- Job: the frame of a small quadcopter; everything else fastens to it. 10,000 a year, at low cost.
- Datum: centre of the top face, nose toward -y, left side +x.
- Motors on top at (±35.4, ±35.4): 13.4 mm across, four M1.6 screws from below on an 8.5 mm circle, in line with x and y. A support pin must reach each shaft from below.
- Control board: four screws at (±18.4, 0) and (0, ±18.4). Their 2 mm shoulders seat on the top face; M1.6 x 0.35 threads reach 2 mm below it.
- Canopy posts at (±23, 0), M2 screws from below.
- A 10 mm strap passes down at x = ±7.6 to 8.8, around a 15 x 13 mm pad under the centre.
- A USB plug enters from below at (12.1, 0). The control board's boot button is pressed from below too, through a window.
- Two 1.9 mm battery wires come down at (±2.2, 8.4) and must be tied at y = 12.6.
- Load: 20 N on any motor without lasting bend; 1.05 N thrust each.

The 20 N on a motor sets the section. I use 2 mm 7075-T6 sheet: stiff, springy, and able to hold the M1.6 threads without nuts.

The arms are 5.6 mm wide. At their root, 28.5 mm from the motor, the stress is 20 x 28.5 / 3.73 = 153 MPa. Inside the 20 mm radius ring, two 3.5 mm diagonals continue the arms. One alone, at the pad's edge, would see 352 MPa against a yield near 500.

The four windows between them pass the strap, the USB plug and the battery wires, and leave the boot button within reach. A 2 mm bar splits the rear one, and the wires are tied to it. Each motor pad carries four screws, and its two outer lobes stand 2 mm outside the motor, so a flat obstacle meets the plate before the motor. A 4 mm hole lets the support pin through.

All of it is a flat outline with through holes, so one setup drills, taps and routes it. Inside corners have a 2 mm radius for the cutter. Then it is tumbled and anodised.

The part in build123d (millimetres):

```python
"""Frame plate. z = 0 is its underside; the brief's datum, the top face, lies at z = 2."""

import math
from build123d import *

WHEELBASE = 100
PLATE_T = 2
ARM_W = 5.6
ARMS = {"front left": -45, "rear left": 45, "rear right": 135, "front right": -135}
RING_R, NOSE_LOBE_Y, NOSE_LOBE_R, POST_LOBE_R = 20, 20.3, 3.4, 2.7
WINDOW_R, CROSS_W, TIE_BAR_W = 16, 3.5, 2
PAD_W, SCALLOP_AT, SCALLOP_R = 17.5, 9.4, 7.3
BLEND_R, BUMPER_R = 2, 0.4
M2_CLEAR, M16_CLEAR, CLIP_RELIEF = 2.2, 1.8, 4
NOSE_HOLE_Y, NOSE_HOLE_D = 20.9, 2
POST_X = 23
MOTOR_PCD = 8.5  # four M1.6, the pattern of 11 mm stators
BOARD_HOLES = 26  # 26 x 26 mm M2 pattern
BOARD_R = BOARD_HOLES / math.sqrt(2)
BOARD_THREAD = 1.6


def along(angle, r, across=0, z=0):
    """The point at radius r on the arm that lies at this angle."""
    return Vector(r, across, z).rotate(Axis.Z, angle)


def corners(sketch, test):
    return [v for v in sketch.vertices() if test(abs(v.X), abs(v.Y))]


MOTOR_XY = WHEELBASE / 2 / math.sqrt(2)
MOTOR_HOLES = [(along(a, WHEELBASE / 2) + along(b, MOTOR_PCD / 2)) for a in ARMS.values() for b in range(0, 360, 90)]
BOARD_SCREWS = [along(a, BOARD_R) for a in range(0, 360, 90)]

with BuildPart() as plate:
    with BuildSketch() as outline:
        with Locations(*[along(a, WHEELBASE / 2) for a in ARMS.values()]):
            Rectangle(PAD_W, PAD_W)
        for angle in ARMS.values():
            with Locations(*[along(angle, WHEELBASE / 2) + along(angle + turn, SCALLOP_AT * math.sqrt(2)) for turn in (-90, 0, 90)]):
                Circle(SCALLOP_R, mode=Mode.SUBTRACT)
            Rectangle(WHEELBASE / 2, ARM_W, rotation=angle, align=(Align.MIN, Align.CENTER))
        Circle(RING_R)
        SlotCenterToCenter(2 * POST_X, 2 * POST_LOBE_R)
        with Locations((0, NOSE_LOBE_Y), (0, -NOSE_LOBE_Y)):
            Circle(NOSE_LOBE_R)
        bumpers = lambda x, y: max(x, y) > MOTOR_XY + PAD_W / 2 - 0.01
        ring = lambda x, y: abs(math.hypot(x, y) - RING_R) < 0.01
        pads = lambda x, y: abs(min(x, y) - MOTOR_XY + PAD_W / 2) < 0.01
        fillet(corners(outline, lambda x, y: ring(x, y) or pads(x, y)), BLEND_R)
        fillet(corners(outline, bumpers), BUMPER_R)
    extrude(amount=PLATE_T)
    with BuildSketch() as windows:  # for the strap, the USB plug, the boot button and the battery lead
        Circle(WINDOW_R)
        for angle in (45, -45):
            Rectangle(2 * RING_R, CROSS_W, rotation=angle, mode=Mode.SUBTRACT)
        Rectangle(TIE_BAR_W, RING_R, align=(Align.CENTER, Align.MIN), mode=Mode.SUBTRACT)  # the bar that the battery lead is tied to
        fillet(windows.vertices(), BLEND_R)
    extrude(amount=PLATE_T, mode=Mode.SUBTRACT)
    with BuildSketch():
        with Locations((POST_X, 0), (-POST_X, 0)):
            Circle(M2_CLEAR / 2)
        with Locations(*BOARD_SCREWS):  # tapped M1.6
            Circle(BOARD_THREAD / 2)
        with Locations((0, NOSE_HOLE_Y), (0, -NOSE_HOLE_Y)):
            Circle(NOSE_HOLE_D / 2)
        with Locations(*MOTOR_HOLES):
            Circle(M16_CLEAR / 2)
        with PolarLocations(WHEELBASE / 2, 4, 45):
            Circle(CLIP_RELIEF / 2)
    extrude(amount=PLATE_T, mode=Mode.SUBTRACT)

result = plate.part
```
